Each servo in a glove's drive box turns a cord spool through this part. The spool must be able to run free of it for most of a turn, so the two meet only at a tooth.

The servo's horn faces down: 20 mm across, four M3 threads on a 14 mm circle. Its face is 9.3 mm above a fixed boss in the box, which has a 3.2 mm bearing hole, 4.8 deep, on the same axis.

Between them goes the spool, 5.4 high with a 7.3 bore. Its tooth stands 3 mm above it, from 11.5 to 13.9 radius and 26° wide. A spiral spring, 3 mm wide, lies in the spool and hooks 1.2 mm inwards at about 3.8 radius.

The cord pulls sideways with up to 90 N at 12.6 mm radius, 6.4 mm below the horn's face. We make 100 a year, five for each box.

A sideways pull of 90 N, hung 6.4 mm below the horn, would load the servo's shaft as an overhung one. I therefore give the hub a second bearing: a 3 mm dowel, bonded 7.6 mm deep in its arbor, runs in the box's boss.

The arbor is 7 mm across and 5.6 long, 0.2 more than the spool, so the spool stays free. A 0.6 mm slot in it takes the spring's hook.

Above is a disc of 11.2 radius and 3.5 thick, with a 1 mm rim that centres it on the horn. Four countersunk M3 screws keep their heads out of the spring's room.

The tooth reaches out to 13.9 radius over 26°. The pull puts about 89 N on it, or 5 MPa of shear at its root.

Sintered PA12 suits the dry running against the spool; only the dowel's seat is reamed, to 3.05.

CAD program (CadQuery, mm):

```python
"""Spool hub. Screwed to the horn, which its rim centres. A dowel in its arbor runs in the box's boss, so that the spool isn't overhung.

The origin is on the axis in the disc's underside, 3.5 below the horn's face, with z up toward the horn. TENDON_Z, SPOOL_Z and JOURNAL_Z are heights above the box's underside.
"""

import cadquery as cq

LEAD_IN = 0.3
TENDON_Z = 7.7
HORN_D = 20
HORN_PCD = 14
M3 = 3
HORN_HOLES = [(HORN_PCD / 2 * x, HORN_PCD / 2 * y) for x, y in ((1, 0), (0, 1), (-1, 0), (0, -1))]
SPOOL_FLANGE_R = 13.9
SPOOL_H = 5.4
HUB_R = 11.2
HUB_T = 3.5
HUB_RIM = 1
ARBOR_D = 7
DOG_ANGLE = 26
SPOOL_PLAY = 0.2
JOURNAL_SEAT = 3.05
JOURNAL_L = 12
JOURNAL_Z = 0.6
SINK_D = 6.7
SPIRAL_R = 3.8
SPIRAL_HOOK = 1.2
SPOOL_Z = TENDON_Z - SPOOL_H / 2


def dog(inner, z):
    """A tooth from a radius out to the spool's rim, between two heights."""
    return (
        cq.Workplane("XZ")
        .moveTo(inner, z[0])
        .rect(SPOOL_FLANGE_R - inner, z[1] - z[0], centered=False)
        .revolve(DOG_ANGLE, (0, 0, 0), (0, -1, 0))
    )


ARBOR_L = SPOOL_H + SPOOL_PLAY
JOURNAL_DEPTH = JOURNAL_Z + JOURNAL_L - SPOOL_Z

arbor = cq.Workplane("XY").circle(ARBOR_D / 2).extrude(-ARBOR_L)

slot_x = SPIRAL_R - SPIRAL_HOOK - 0.1
slot = (
    cq.Workplane("XY")
    .moveTo(slot_x, -0.3)
    .rect(ARBOR_D / 2 - slot_x, 0.6, centered=False)
    .extrude(-ARBOR_L)
)

underside = cq.Workplane(cq.Plane(origin=(0, 0, 0), xDir=(1, 0, 0), normal=(0, 0, -1)))

hub = (
    cq.Workplane("XY")
    .circle(HUB_R)
    .extrude(HUB_T + HUB_RIM)
    .union(dog(HUB_R - 0.5, (0, HUB_T)))
    .cut(cq.Workplane("XY", origin=(0, 0, HUB_T)).circle((HORN_D + 0.3) / 2).extrude(HUB_RIM))
    .union(arbor)
    .cut(cq.Workplane("XY", origin=(0, 0, -ARBOR_L)).circle(JOURNAL_SEAT / 2).extrude(JOURNAL_DEPTH))
    .faces("<Z")
    .edges()
    .chamfer(LEAD_IN)
    .cut(slot)
    .copyWorkplane(underside)
    .pushPoints(HORN_HOLES)
    .cskHole(M3 + 0.4, SINK_D, 90, depth=HUB_T)
)

result = hub
```
